Please design the ring that joins a motor's front shield to its stator housing. Its two joint faces are 20 mm apart; measure rearward from the front one. Places (x, y) are from the shaft's axis, seen from behind, with x to the right and y up.

In front, the shield has a 106 mm bore, 4 mm deep, and eight M5 screws arriving at (32, 53) and (-21, 56.2), repeated every 90°. They reach 10.5 mm past the joint. Behind, the housing has a 114 mm bore, 3 mm deep. Four M6 screws at (-32.5, 56.5), repeated likewise, pull the housing and rear shield against this ring, and their heads bear on it.

The outline runs from 124.6 mm across in front to 126 behind. The shield's four corners are scooped out, 9 mm in radius, about M8 flange bolts on a 130 mm circle, and its left and right sides have sunk panels 39 mm wide, 61.1 mm from the axis. Scoops and panels run on into this ring and end there. Inside, winding insulation 109 mm across starts at 11 mm, and brake parts 85 mm across enter from the front. A brake plug sits on the front end, at -4, with two M3 screws at (±10, 47.5).

It carries 13.2 N m, heat and earth current, and sees splashes. Yearly need: 20,000.

Two centring fits, two screw patterns and a changing outline have to fit in 20 mm. A die casting in A380 gives the outline and hollows; both ends are then turned.

The front spigot is 105.96 mm and the rear one 113.96 mm, so each has 0.04 mm of nominal play in its bore. The M6 heads sit in pockets 10 mm deep that open outward. This leaves 10 mm of metal under each head and lets the stator be clamped before the front shield goes on. The M5 holes are blind, with 12.5 mm of thread for the 10.5 mm that the screws use.

Inside, the room starts at 110.5 mm and narrows with the core's draft, still clearing the 109 mm insulation. The front neck is about 100 mm, which passes the brake and leaves a spigot wall of some 3 mm. Two small lugs in the neck give the plug's screws their thread.

The part in build123d (millimetres):

```python
"""Stator ring."""

import functools
import math
from build123d import *

HALF = 63  # shaft height, half of the body's width
FRONT_L = 55.5
RING_L = 20
RING_AT = FRONT_L
STOCK, CORED_UNDER = 0.4, 0.6  # on faces that are machined, and in holes that are drilled out
HOLLOW_R = 3.5
DRAFT, CORE_DRAFT, BOSS_DRAFT = 0.7, 1.7, 3
LEAD_IN = 0.5
TAP_DRILL = {2.5: 2.05, 3: 2.5, 4: 3.3, 5: 4.2, 6: 5, 8: 6.8}
PITCH = {2.5: 0.45, 3: 0.5, 4: 0.7, 5: 0.8, 6: 1, 8: 1.25}
LOBE, CROWN_R, LOBE_EDGE_R = 39, 500, 2
SCOOP_R, SCOOP_BLEND_R = 8.3, 4  # about each flange bolt: it clears an ISO 7089 M8 washer
HOUSING_LOBE, HOUSING_EDGE_R, YOKE_R, YOKE_BLEND_R = 39.5, 3.5, 63, 5
MOUNT_PCD = 130
REGISTER_D, REGISTER_L, REGISTER_PLAY = 106, 4, 0.04
SHIELD_SCREWS = [(32, 53), (-21, 56.2)]  # in each lobe
PANEL_TO = 65.5
PANEL_W = 39
PANEL_FLOOR = 61.1
SCOOP_END, SCOOP_END_R, SCOOP_END_AT = 15.5, 9.5, 67.7  # the scoops run out in the ring: length, radius, and its centre from the axis
TIE_SCREW, TIE_SEAT, TIE_POCKET_D, M6_CLEAR = (-32.5, 56.5), 10, 11.6, 6.6
RING_ROOM_D, RING_NECK_D, RING_FLOOR, RING_HOLLOW = 110.5, 100, 3, (-16, 27, 59)
SHIELD_THREAD = 12.5
RING_CENTRING_D = 114
CENTRING_L = 2.5
PLUG_EAR = (10, 47.5)
PLUG_LUG_D = 7.4
LOW = (Align.CENTER, Align.CENTER, Align.MIN)


def slope(degrees):
    return math.tan(math.radians(degrees))


def turned(point, degrees):
    c, s = math.cos(math.radians(degrees)), math.sin(math.radians(degrees))
    return (point[0] * c - point[1] * s, point[0] * s + point[1] * c)


def around(points, count=4):
    return [turned(p, 360 * k / count) for k in range(count) for p in points]


def drill_depth(size, thread):
    """A blind hole goes three pitches past its thread."""
    return thread + 3 * PITCH[size]


SHIELD_HOLES, TIE_HOLES = around(SHIELD_SCREWS), around([TIE_SCREW])
BRAKE_PLUG_HOLES = [PLUG_EAR, (-PLUG_EAR[0], PLUG_EAR[1])]


def half_section(points, blends=None):
    """A profile of (radius, z) to revolve about z; blends gives corner radii by the corner's number."""
    with BuildSketch(Plane.XZ) as profile:
        with BuildLine():
            Polyline(*points, close=True)
        make_face()
        for k, radius in (blends or {}).items():
            fillet(profile.vertices().sort_by_distance((*points[k], 0))[0], radius)
    return profile.sketch


def body_section(z, half, lobe, crown, edge_r, hollow_r, yoke_r=0, scoop_at=MOUNT_PCD / 2):
    """Four lobes whose faces fall by crown toward their edges; between them a scoop, or the round back of the yoke."""
    middle = scoop_at / math.sqrt(2)
    with BuildSketch(Plane.XY.offset(z)) as section:
        with BuildLine():
            for angle in range(0, 360, 90):
                a, top, b, c = (turned(p, angle) for p in [(lobe, half - crown), (0, half), (-lobe, half - crown), (crown - half, lobe)])
                if crown:
                    ThreePointArc(a, top, b)
                else:
                    Line(a, b)
                if yoke_r:
                    foot = math.sqrt(yoke_r**2 - lobe**2)
                    back = ThreePointArc(turned((-lobe, foot), angle), turned((yoke_r, 0), angle + 135), turned((-foot, lobe), angle))
                    Line(b, back @ 0)
                    Line(back @ 1, c)
                else:
                    Polyline(b, turned((-lobe, middle), angle), turned((-middle, lobe), angle), c)
        make_face()
        if yoke_r:
            fillet(section.vertices().sort_by_distance((0, 0, 0))[:8], hollow_r)
        else:
            with PolarLocations(scoop_at, 4, 45):
                Circle(hollow_r, mode=Mode.SUBTRACT)
            fillet(section.vertices().sort_by_distance((0, 0, 0))[:8], SCOOP_BLEND_R)
        fillet(section.vertices().sort_by_distance((0, 0, 0))[-8:], edge_r)
    return section.sketch


def circles(z, places, diameter):
    with BuildSketch(Plane.XY.offset(z)) as sketch:
        with Locations(*places):
            Circle(diameter / 2)
    return sketch.sketch


def tapped_hole(size, thread):
    """The room of a blind tapped hole, from z = 0 toward +z."""
    with BuildPart() as hole:
        Cylinder(size / 2, thread, align=LOW)
        Cylinder(TAP_DRILL[size] / 2, drill_depth(size, thread), align=LOW)
    return hole.part


def side_panels(seam):
    """The mouths of the two sunk side panels, at the seam that they cross."""
    with BuildSketch(Plane.XY.offset(seam)) as panels:
        with PolarLocations(PANEL_FLOOR, 2):
            Polygon((0, -PANEL_W / 2), (4, -PANEL_W / 2 - 3), (4, PANEL_W / 2 + 3), (0, PANEL_W / 2), align=None)
    return panels.sketch


def lobed_room(z, diameter, hollow, channels=(), scoop_back=0):
    """The inside of a casting: round at the corners, and hollowed into each lobe so that the wall stays even."""
    left, right, top = hollow
    with BuildSketch(Plane.XY.offset(z)) as room:
        Circle(diameter / 2)
        with PolarLocations(0, 4):
            with Locations(((left + right) / 2, top)):
                RectangleRounded(right - left, 26, HOLLOW_R, align=(Align.CENTER, Align.MAX))
            for x, y in channels:
                with Locations((x, y - 5)):
                    SlotCenterToCenter(10, 2 * HOLLOW_R, rotation=90)
        if scoop_back:
            with PolarLocations(MOUNT_PCD / 2, 4, 45):
                Circle(scoop_back, mode=Mode.SUBTRACT)
        fillet([v for v in room.vertices() if abs(math.hypot(v.X, v.Y) - diameter / 2) < 0.001], 2)
    return room.sketch


def centring_cut(diameter, z, way):
    r, tip = (diameter - REGISTER_PLAY) / 2, z + way * CENTRING_L
    return [(diameter / 2 - 3, tip), (r - 0.3, tip), (r, tip - way * 0.3), (r, z), (77, z)]


RING_CENTRING_CUT = centring_cut(RING_CENTRING_D, RING_L, 1)


def facing(cut, way):
    """What a facing cut along these points takes off."""
    clear = cut[0][1] + way * 5
    return half_section([*cut, (cut[-1][0], clear), (cut[0][0], clear)])


def front_section_sizes(z):
    """half, lobe, crown, edge and scoop radius of the front shield, which its draft narrows toward the rear."""
    inset = (z + STOCK) * slope(DRAFT)
    radius, lobe = CROWN_R - inset, LOBE - inset
    return HALF - inset, lobe, radius - math.sqrt(radius**2 - lobe**2), LOBE_EDGE_R - inset, SCOOP_R + inset


def ring_section_at(z, yoke):
    """The stator ring blends from the front shield's crowned section to the flat-sided housing."""
    t = (z + STOCK) / (RING_L + 2 * STOCK)
    half, lobe, crown, edge_r, scoop_r = (a + (b - a) * t for a, b in zip(front_section_sizes(FRONT_L), (HALF, HOUSING_LOBE, 0.1, HOUSING_EDGE_R, SCOOP_R)))
    if yoke:
        return body_section(z, half, lobe, crown, edge_r, YOKE_BLEND_R, YOKE_R - (RING_L - z) * slope(BOSS_DRAFT))
    if z == SCOOP_END:
        return body_section(z, half, lobe, crown, edge_r, SCOOP_END_R, scoop_at=SCOOP_END_AT)
    return body_section(z, half, lobe, crown, edge_r, scoop_r)


def tie_pockets(z):
    """Open pockets for the heads of the tie screws."""
    with BuildSketch(Plane.XY.offset(z)) as pockets:
        with Locations(*around([(TIE_SCREW[0] - 5, TIE_SCREW[1] + 5)])):
            RectangleRounded(TIE_POCKET_D + 10, TIE_POCKET_D + 10, TIE_POCKET_D / 2)
    return pockets.sketch


@functools.cache
def stator_ring_casting():
    nose, back = -REGISTER_L - STOCK, RING_L + STOCK
    with BuildPart() as ring:
        loft([ring_section_at(-STOCK, False), ring_section_at(SCOOP_END, False)], ruled=True)
        loft([ring_section_at(SCOOP_END, True), ring_section_at(back, True)], ruled=True)
        extrude(circles(-STOCK, [(0, 0)], REGISTER_D + 3 * STOCK), REGISTER_L, dir=(0, 0, -1), taper=BOSS_DRAFT)
        extrude(circles(back, [(0, 0)], RING_CENTRING_D + 2.5 * STOCK), CENTRING_L, taper=BOSS_DRAFT)
        with BuildPart(mode=Mode.SUBTRACT) as room:
            extrude(lobed_room(back + CENTRING_L, RING_ROOM_D, RING_HOLLOW), back + CENTRING_L - RING_FLOOR, dir=(0, 0, -1), taper=CORE_DRAFT)
            fillet(room.edges().group_by(Axis.Z)[0], 1)
            with BuildSketch(Plane.XY.offset(RING_FLOOR)) as neck:  # with two lugs for the brake's plug
                Circle(RING_NECK_D / 2)
                with Locations(*BRAKE_PLUG_HOLES):
                    Circle(PLUG_LUG_D / 2, mode=Mode.SUBTRACT)
                fillet([v for v in neck.vertices() if abs(math.hypot(v.X, v.Y) - RING_NECK_D / 2) < 0.001 and v.Y > 1], 1)
            extrude(amount=nose - RING_FLOOR, taper=BOSS_DRAFT)
        extrude(side_panels(-STOCK), PANEL_TO - RING_AT + STOCK, dir=(0, 0, 1), taper=BOSS_DRAFT, mode=Mode.SUBTRACT)
        extrude(tie_pockets(-STOCK), TIE_SEAT + STOCK, taper=2, mode=Mode.SUBTRACT)
        extrude(circles(-STOCK, SHIELD_HOLES, TAP_DRILL[5] - 0.4), SHIELD_THREAD + 2, taper=CORE_DRAFT, mode=Mode.SUBTRACT)
        extrude(circles(TIE_SEAT, TIE_HOLES, M6_CLEAR - CORED_UNDER), RING_L - TIE_SEAT - 1, taper=BOSS_DRAFT, mode=Mode.SUBTRACT)
    return ring.part


RING_SPIGOT_R = (REGISTER_D - REGISTER_PLAY) / 2
RING_SPIGOT_CUT = [(RING_NECK_D / 2 - PLUG_LUG_D, -REGISTER_L), (RING_SPIGOT_R - LEAD_IN, -REGISTER_L), (RING_SPIGOT_R, LEAD_IN - REGISTER_L), (RING_SPIGOT_R, 0), (77, 0)]

with BuildPart() as ring:
    add(stator_ring_casting())
    revolve(facing(RING_SPIGOT_CUT, -1), Axis.Z, mode=Mode.SUBTRACT)
    revolve(facing(RING_CENTRING_CUT, 1), Axis.Z, mode=Mode.SUBTRACT)
    extrude(circles(0, TIE_HOLES, M6_CLEAR), RING_L, mode=Mode.SUBTRACT)
    extrude(circles(-REGISTER_L, BRAKE_PLUG_HOLES, 3), REGISTER_L + RING_FLOOR, mode=Mode.SUBTRACT)
    with Locations(*SHIELD_HOLES):
        add(tapped_hole(5, SHIELD_THREAD), mode=Mode.SUBTRACT)

result = ring.part
```
